- Drives one side's toothed belt in a pool robot. x is measured outward from the side frame's face.
- Belt: T10, 25 mm wide, x 4.5 to 29.5, wrapped 172° round the wheel. It is slipped on from outside, and other wheels stop it from moving outward.
- The driven wheels have 18 teeth and must turn as fast as this one.
- Two bushes of 17.35 mm bore, tapering 0.6° per side away from the belt: x −14 to 1.7 and 19.3 to 35.
- Torque comes through a steel hexagon pin, 10 mm across flats, from the inner side; its tip is at x 32.7. The pin must be free to lean by a degree.
- 2.5 N m, 5 N m at peak, 45 rpm, in sandy pool water.

The pin must carry torque and nothing else, so the wheel has its own 17 mm journal at each side of the belt's centre line. The bushes take the belt's pull.

Inside, the bore narrows from 13 to 12.3 mm, clear of the pin's 11.5 mm corners. Only the last 12 mm, at the outer end, is a hexagon socket of 10.15 mm. The pin can lean there, and a cone guides its tip in during blind assembly.

Eighteen teeth match the driven wheels. At the 28.65 mm pitch radius 5 N m pulls 175 N, or about 22 N on each of eight engaged teeth. A 61.4 mm flange stops the belt on the inner side; the outer side is open.

Acetal runs in wet bushes without grease. The wheel is injection moulded with a hollow, ribbed rim, and one core forms bore and hexagon.

The model, in CadQuery:

```python
"""Drive wheel. It runs in a bush at each side of the track. The drive pin is free in its hub, and holds it only at the far end.
Z is the wheel's axis and points outward; the side frame's face, x = 0 in the brief, is at Z 177.5."""

from math import cos, radians, tan
import cadquery as cq

DRAFT = 0.6
HEX_BORE = 10.15
BELT_T = 3
TOOTH_H = 2.5
WHEEL_TEETH = 18
WHEEL_R = 27.7
WHEEL_FLANGE_X = 179.5
WHEEL_WEB_X = 182.8
WHEEL_END_X = 207.5
WHEEL_HUB_D = 17
BUSH_X = 163.5
QUILL_BORE, DRIVE_HEX_X, OUTER_BUSH_X = 13, (198.5, 210.5), (196.8, 212.5)


def lean(height, draft=DRAFT):
    return abs(height) * tan(radians(draft))


def peg(d, z0, z1, draft=DRAFT):
    """Round bosses or holes, d across at z0, that narrow towards z1."""
    height = z1 - z0
    cone = cq.Solid.makeCone(
        d / 2, d / 2 - lean(height, draft), abs(height), cq.Vector(0, 0, z0), cq.Vector(0, 0, height)
    )
    return cq.Workplane(obj=cone)


def dish(d, floor, mouth, radius, draft=DRAFT):
    """A round pocket, d across at its floor, which is blended into its wall."""
    return peg(d, floor, mouth, draft=-draft).faces("<Z").edges().fillet(radius)


def toothed(inset):
    r = WHEEL_R - inset
    root, tip = r - TOOTH_H - 0.3, r + 1
    gap = [
        (root, -1.9 - inset),
        (tip, -3.5 - inset),
        (tip, 3.5 + inset),
        (root, 1.9 + inset),
        (root, -1.9 - inset),
    ]
    turns = [cq.Location(cq.Vector(), cq.Vector(0, 0, 1), 360 / WHEEL_TEETH * k) for k in range(WHEEL_TEETH)]
    return cq.Sketch().circle(r).push(turns).polygon(gap, mode="s").reset()


def hexagon(flats):
    """Diameter over the corners of a hexagon."""
    return flats / cos(radians(30))


# Flange, toothed rim, web and inner journal
rim = WHEEL_FLANGE_X + 2
width = WHEEL_END_X - rim
teeth = (
    cq.Workplane("XY", origin=(0, 0, rim))
    .placeSketch(toothed(0), toothed(lean(width)).moved(cq.Location(cq.Vector(0, 0, width))))
    .loft(ruled=True)
)
wheel = (
    peg(2 * (WHEEL_R + BELT_T), WHEEL_FLANGE_X, rim, draft=1)
    .union(teeth)
    .cut(dish(2 * (WHEEL_R - TOOTH_H) - 4, WHEEL_WEB_X, WHEEL_END_X, 0.8))
)

rib = (
    cq.Workplane("XY", origin=(16.5, 0, WHEEL_WEB_X))
    .rect(14, 1.6)
    .workplane(offset=10)
    .rect(14 - 2 * lean(10), 1.6 - 2 * lean(10))
    .loft(ruled=True)
)
for k in range(6):  # ribs
    wheel = wheel.union(rib.rotate((0, 0, 0), (0, 0, 1), 60 * k + 10))

shoulder, (mouth, floor) = OUTER_BUSH_X[0] - 0.3, DRIVE_HEX_X
wheel = (
    wheel.union(peg(WHEEL_HUB_D, WHEEL_FLANGE_X, BUSH_X).faces("<Z").edges().chamfer(0.5))
    .union(peg(WHEEL_HUB_D + 3.2, WHEEL_WEB_X, shoulder))
    .union(peg(WHEEL_HUB_D, shoulder, OUTER_BUSH_X[1]).faces(">Z").edges().chamfer(0.5))
)

bore_end = mouth - 1.6
drive_hex = (
    cq.Workplane("XY", origin=(0, 0, bore_end))
    .polygon(6, hexagon(HEX_BORE + 2 * lean(floor - bore_end)))
    .workplane(offset=floor - bore_end)
    .polygon(6, hexagon(HEX_BORE))
    .loft(ruled=True)
)
wheel = (
    wheel.cut(peg(QUILL_BORE, BUSH_X, bore_end))
    .cut(peg(QUILL_BORE - 2 * lean(bore_end - BUSH_X), bore_end, mouth + 0.4, draft=35))  # lead-in
    .cut(drive_hex)
    .cut(peg(6, floor, OUTER_BUSH_X[1], draft=1))
)

result = wheel
```
